This part carries the coil of a motor's holding brake: 1080 turns of 0.2 mm wire, wound in layers, which may reach 130 °C. It lies in a ring groove in a steel yoke, 26 mm inside, 39 mm outside and 12.2 mm deep from the yoke's face, where a moving armature closes; nothing may stand above that face. A notch 5.4 mm wide and as deep as the groove runs from it radially out through the yoke's rim, and takes both coil leads, so the part must keep its angle to the notch. We need 20,000 a year.

The groove leaves little room, so every wall costs copper. PPS with 40 % glass stands 130 °C and fills thin walls. Cheeks of 0.8 mm, 0.9 mm at the root, and a core 28 mm across leave a winding space 10 mm long and 5.4 mm deep. A coil 5.2 mm deep then has 1080 × 0.0314 / 52 = 65 % copper, which layered winding can reach.

Play in the groove is 0.1 mm a side, and the 11.8 mm length stays 0.4 mm below the yoke's face. Corners are R0.5 inside and R1.3 outside, so the wall stays even round the bend.

A lug 4.6 mm wide on the cheek at the open end sets the angle in the notch and leaves the depth below it to the leads. The gate is at the lug's end, 20.6 mm from the axis, where its vestige touches nothing. Two slides form the winding space and a core the bore.

The part in build123d (millimetres):

```python
"""Brake bobbin. z = 0 is the groove's floor, with z toward the yoke's face, which lies at 12.2; the notch is on +y."""

import math
from build123d import *

GROOVE_IN_D = 26
GROOVE_OUT_D = 39
LEAD_ANGLE = 90
BOBBIN_WALL, BOBBIN_L, BOBBIN_PLAY, BOBBIN_FILLET = 0.8, 11.8, 0.1, 0.5
LUG_W, LUG_R = 4.6, 20.6  # a lug clocks the bobbin in the yoke's lead notch, where its gate stands free


def turned(x, y, degrees):
    a = math.radians(degrees)
    return x * math.cos(a) - y * math.sin(a), x * math.sin(a) + y * math.cos(a)


def outline(corners, plane=Plane.XY):
    """A polygon through corners (x, y) or (x, y, radius)."""
    if sum(a[0] * b[1] - a[1] * b[0] for a, b in zip(corners, corners[1:] + corners[:1])) < 0:
        corners = corners[::-1]
    with BuildSketch(plane) as sketch:
        with BuildLine():
            Polyline(*[c[:2] for c in corners], close=True)
        make_face()
        rounds = [c for c in corners if len(c) > 2 and c[2]]
        for radius in sorted({c[2] for c in rounds}):
            spots = [c[:2] for c in rounds if c[2] == radius]
            fillet([v for v in sketch.vertices() if any(math.dist((v.X, v.Y), s) < 1e-4 for s in spots)], radius)
    return sketch.sketch


def section(points):
    """Half the section of a round piece, through (diameter, z)."""
    return outline([(d / 2, z) for d, z in points], Plane.XZ)


BOBBIN_BORE, BOBBIN_D = GROOVE_IN_D + 2 * BOBBIN_PLAY, GROOVE_OUT_D - 2 * BOBBIN_PLAY
BOBBIN_CORE_D = BOBBIN_BORE + 2 * BOBBIN_WALL + 0.2
CHEEK_ROOT = BOBBIN_WALL + 0.1

with BuildPart() as bobbin:
    revolve(section([(BOBBIN_BORE + 0.2, 0), (BOBBIN_D, 0), (BOBBIN_D, BOBBIN_WALL), (BOBBIN_CORE_D, CHEEK_ROOT), (BOBBIN_CORE_D, BOBBIN_L - CHEEK_ROOT),
                     (BOBBIN_D, BOBBIN_L - BOBBIN_WALL), (BOBBIN_D, BOBBIN_L), (BOBBIN_BORE, BOBBIN_L)]), Axis.Z)
    rims = bobbin.edges().filter_by(GeomType.CIRCLE).group_by(SortBy.RADIUS)
    fillet(rims[0] + rims[1], BOBBIN_FILLET + BOBBIN_WALL)
    fillet([e for e in bobbin.edges().filter_by(GeomType.CIRCLE) if math.isclose(e.radius, BOBBIN_CORE_D / 2)], BOBBIN_FILLET)
    lug = [(BOBBIN_D / 2 - 0.3, -LUG_W / 2, 0), (LUG_R, -LUG_W / 2, 0.5), (LUG_R, LUG_W / 2, 0.5), (BOBBIN_D / 2 - 0.3, LUG_W / 2, 0)]
    extrude(outline([(*turned(x, y, LEAD_ANGLE), r) for x, y, r in lug], Plane.XY.offset(BOBBIN_L)), -BOBBIN_WALL)

result = bobbin.part
```
